Play between an iris's blade pins and their slots makes a stop differ with the direction of turning. A light spring should push all nine pins outward at small openings.

- Pins: 1.35 mm in diameter, evenly spaced round the lens axis. As the iris closes from T4 to T16, the circle inside them shrinks from 36.1 to 33.3 mm. Design the fitted shape for 33.4 mm.
- The pins slide along the spring as they move and must not catch on its ends.
- Seat: a groove inside the drive plate, 35.8 mm in diameter and 0.9 mm wide.
- Keep clear of the 28.3 mm light opening.
- Push: about 0.05 N a pin, so that the ring stays light to turn.
- Quantity: 2,000 a year.

One coil can serve all nine pins. It lies inside them and is squeezed as they close in, so it pushes each one outward.

I use 0.3 mm spring steel wire, blackened because it sits beside the light path. The coil makes 1.75 turns, so there is wire behind every pin, and the long, thin wire keeps the push light. At a pitch of 0.32 mm the coil stands 0.86 mm high, just inside the 0.9 mm groove.

In the fitted shape it measures 33.4 mm outside, touching the pins. The model shows this shape, but a coil wound to it would hardly push at all. The free shape, which the program gives for the drawing, is therefore larger. The same length of wire wound to 43.7 mm outside in 1.33 turns would be too strong: from the wire's bending stiffness, it would push with about 0.05 N a pin just past T4, where the pins first meet the coil in its groove, but 0.09 N at T16. It is wound to 40.4 mm outside instead, in 1.44 turns. That pushes with about 0.03 N a pin just past T4, 0.05 N at T8 and 0.07 N at T16. All nine pins together then take at most 0.6 N, so the ring stays light to turn.

Cut ends could snag a passing pin, so each end curls inward through 60 degrees on a 4 mm radius. The tips stay 14.8 mm from the axis, outside the light opening's 14.15 mm. The push of 0.03 to 0.07 N is an estimate still to be tested.

The model, in CadQuery:

```python
"""Iris spring, squeezed to its fitted shape; it is wound larger, to FREE_D in FREE_TURNS."""

from math import asin, cos, degrees, radians, sin, sqrt
import cadquery as cq

IRIS_THROW = 65
IRIS_SET = 62
STOPS = 8
OPEN_R = 14
PIVOT_R = 24.4
DRIVE_R = 24.6
DRIVE_AT = 32
BLADE_PIN_D = 1.35
PUPIL_GAIN = 0.055  # a small, nine-sided opening passes more light for its width than the full one
BIAS_WIRE = 0.3
BIAS_PITCH = 0.32
BIAS_ARC = 630
BIAS_UNWOUND = 110  # degrees by which the free coil's arc is shorter
BIAS_HOOK = (4, 60)


def polar(r, angle):
    return r * cos(radians(angle)), r * sin(radians(angle))


def turn(v, angle):
    c, s = polar(1, angle)
    return cq.Vector(v.x * c - v.y * s, v.x * s + v.y * c, v.z)


def blade_swing(closed):
    """A blade's angle with the drive plate so many degrees from open: each stop halves the light."""
    light = 2 ** (-closed / IRIS_THROW * STOPS)
    opening = OPEN_R * sqrt(light) * (1 - PUPIL_GAIN * (1 - light))
    return 2 * degrees(asin((OPEN_R - opening) / 2 / PIVOT_R))


PIVOT = cq.Vector(PIVOT_R, 0)
BLADE_ARM = cq.Vector(polar(DRIVE_R, DRIVE_AT)) - PIVOT
BIAS_R = (PIVOT + turn(BLADE_ARM, blade_swing(IRIS_SET))).Length - (BLADE_PIN_D + BIAS_WIRE) / 2

# The free shape, for the drawing: the same length of wire, 40.4 mm outside in 1.44 turns
FREE_TURNS = (BIAS_ARC - BIAS_UNWOUND) / 360
FREE_D = 2 * BIAS_R * BIAS_ARC / (BIAS_ARC - BIAS_UNWOUND) + BIAS_WIRE

(r, angle), height = BIAS_HOOK, BIAS_PITCH * BIAS_ARC / 360
x, y = polar(r, angle)
coil = cq.Wire.makeHelix(BIAS_PITCH, height, BIAS_R).Edges()[0]
first = cq.Edge.makeTangentArc(
    coil.startPoint(), -coil.tangentAt(0), cq.Vector(BIAS_R - r + x, -y, 0)
)
last = cq.Edge.makeTangentArc(
    coil.endPoint(), coil.tangentAt(1), turn(cq.Vector(BIAS_R - r + x, y, height), BIAS_ARC)
)
path = cq.Wire.assembleEdges([coil, first, last])

result = (
    cq.Workplane(cq.Plane(origin=first.endPoint(), normal=first.tangentAt(1)))
    .circle(BIAS_WIRE / 2)
    .sweep(path, transition="transformed")
)
```
